This gear sits between motor and wheel in a pool robot, in an open case full of water and sand. It has 33 teeth, module 2, 20° pressure angle. It meshes with a 17-tooth pinion at 50 mm centres and a 39-tooth idler at 72 mm. Along the shaft, from its shoulder at 0, where it steps down to 5.9 mm for the inner bush, the pinion spans −1.6 to 10.4 mm and the idler 0.4 to 8.4. The shaft is 8 mm with two flats 6.2 mm apart, and a retaining clip sits at 10.65. Bush flanges stand at −0.1 and 11.9. Peak torque is 2.3 N m, either way, at about 100 rpm. There's no lubricant but the water, and pinion and idler are slid into mesh with it sideways during assembly. Yearly need: 160,000.

Water is the only lubricant, so I use acetal, which runs well wet and hardly swells, and mould it.

The teeth are 8 mm wide, to match the idler. At 2.3 N m the tooth force is 2.3 / 0.033 = 70 N, and with a form factor of about 0.37 the root sees 70 / (8 x 2 x 0.37) = 12 MPa, which is light for acetal. Each tooth is 0.2 mm thinner than nominal, to give sand a way through. The tooth ends are chamfered, 0.9 mm along the tooth and 2.5 mm down from its tip, to find the mesh from the side.

A solid disc 70 mm across would shrink unevenly. The body is a 2.6 mm web in the middle, with a 2.6 mm rim under the teeth and six thin ribs on each side. The mould parts in the middle of the teeth, so they need no draft.

The 14 mm hub is 10.6 mm long. The shaft gets thinner at its shoulder, which therefore doesn't stop the gear: the hub sits between the bush flange at −0.1 and the clip at 10.65, with 0.15 mm of play. Its bore has two flats, with 0.1 mm of clearance and lead-ins.

CAD program (CadQuery, mm):

```python
"""Intermediate gear.

z = 0 is the middle of the teeth, 4.4 mm from the shaft's shoulder, and +z points toward the clip.
GEAR_X and GEAR_HUB count from the robot's middle, with the shoulder at 150.6.
"""

import math
import cadquery as cq

MODULE, PRESSURE_ANGLE, BACKLASH = 2, 20, 0.4  # wide play lets sand through
GEAR_TEETH = 33


def polar(r, angle):
    return (r * math.cos(math.radians(angle)), r * math.sin(math.radians(angle)))


def tan(angle):
    return math.tan(math.radians(angle))


LEAD = 0.5
SIDES = (-1, 1)
SHAFT_D = 8
FLAT = 3.1
FIT = 0.1
GEAR_X, GEAR_W, GEAR_HUB = 151, 8, (150.6, 161.2)


def turned(*profile):
    """A solid of revolution about z through points r, z."""
    return cq.Workplane("XZ").polyline(profile).close().revolve(360, (0, 0, 0), (0, 1, 0))


def teeth(count, width, tip=1.0, root=1.25, thinner=BACKLASH / 2):
    """Involute teeth about z = 0 with a tooth on +x; tip and root in modules from the pitch circle."""
    pitch, angle = MODULE * count / 2, math.radians(PRESSURE_ANGLE)
    base, low, high = pitch * math.cos(angle), pitch - root * MODULE, pitch + tip * MODULE

    def half(r):
        roll = math.acos(min(base / r, 1))
        return math.degrees((math.pi * MODULE / 2 - thinner) / (2 * pitch) + math.tan(angle) - angle - math.tan(roll) + roll)

    radii, step = (base, (base + high) / 2, high), 360 / count
    outline = cq.Workplane("XY", origin=(0, 0, -width / 2)).moveTo(*polar(low, -half(low)))
    for k in range(count):
        rise, fall = ([polar(r, k * step + way * half(r)) for r in radii] for way in (-1, 1))
        outline = (
            outline.lineTo(*rise[0])
            .threePointArc(rise[1], rise[2])
            .lineTo(*fall[2])
            .threePointArc(fall[1], fall[0])
            .lineTo(*polar(low, k * step + half(low)))
        )
        if k < count - 1:
            outline = outline.lineTo(*polar(low, (k + 1) * step - half(low)))
    return outline.close().extrude(width)


def shaft_bore(z0, z1, last=LEAD):
    """The bore with two flats, and a lead-in at each end."""
    sections = []
    for z, more in ((z0, LEAD), (z0 + LEAD, 0), (z1 - last, 0), (z1, last)):
        r, x = (SHAFT_D + FIT) / 2 + more, FLAT + more + FIT / 2
        y = math.sqrt(r**2 - x**2)
        sections.append(
            cq.Workplane("XY", origin=(0, 0, z))
            .moveTo(x, -y)
            .lineTo(x, y)
            .threePointArc((0, r), (-x, y))
            .lineTo(-x, -y)
            .threePointArc((0, -r), (x, -y))
            .close()
            .val()
        )
    return cq.Workplane(obj=cq.Solid.makeLoft(sections, True))


def spur_gear(count, width, hub_d, hub):
    """A moulded gear about z = 0 with its web in the middle; the teeth's ends are chamfered to slide into mesh."""
    rim, tip, end = MODULE * (count / 2 - 1.25) - 2.6, MODULE * (count / 2 + 1) + 0.3, width / 2
    gear = teeth(count, width)
    for way in SIDES:
        gear = gear.cut(turned((tip - 2.8, way * end), (tip, way * (end - 1)), (tip, way * end)))
    for way in SIDES:
        wide = rim + (end - 1.3) * tan(1)
        gear = gear.cut(turned((0, way * 1.3), (rim, way * 1.3), (wide, way * end), (0, way * end)))

    z0, z1 = hub
    gear = gear.union(
        turned(
            (0, z0),
            (hub_d / 2 - abs(z0) * tan(1), z0),
            (hub_d / 2, 0),
            (hub_d / 2 - abs(z1) * tan(1), z1),
            (0, z1),
        )
    )

    r0, r1 = hub_d / 2 - 1, rim + 1
    ribs = (
        cq.Workplane("XY")
        .polarArray((r0 + r1) / 2, 30, 360, 6)
        .rect(r1 - r0, 1.6)
        .extrude(end - 1, taper=1)
    )
    return gear.union(ribs).union(ribs.mirror("XY"))


hub = [x - GEAR_X - GEAR_W / 2 for x in GEAR_HUB]
result = spur_gear(GEAR_TEETH, GEAR_W, 14, hub).cut(shaft_bore(*hub))
```
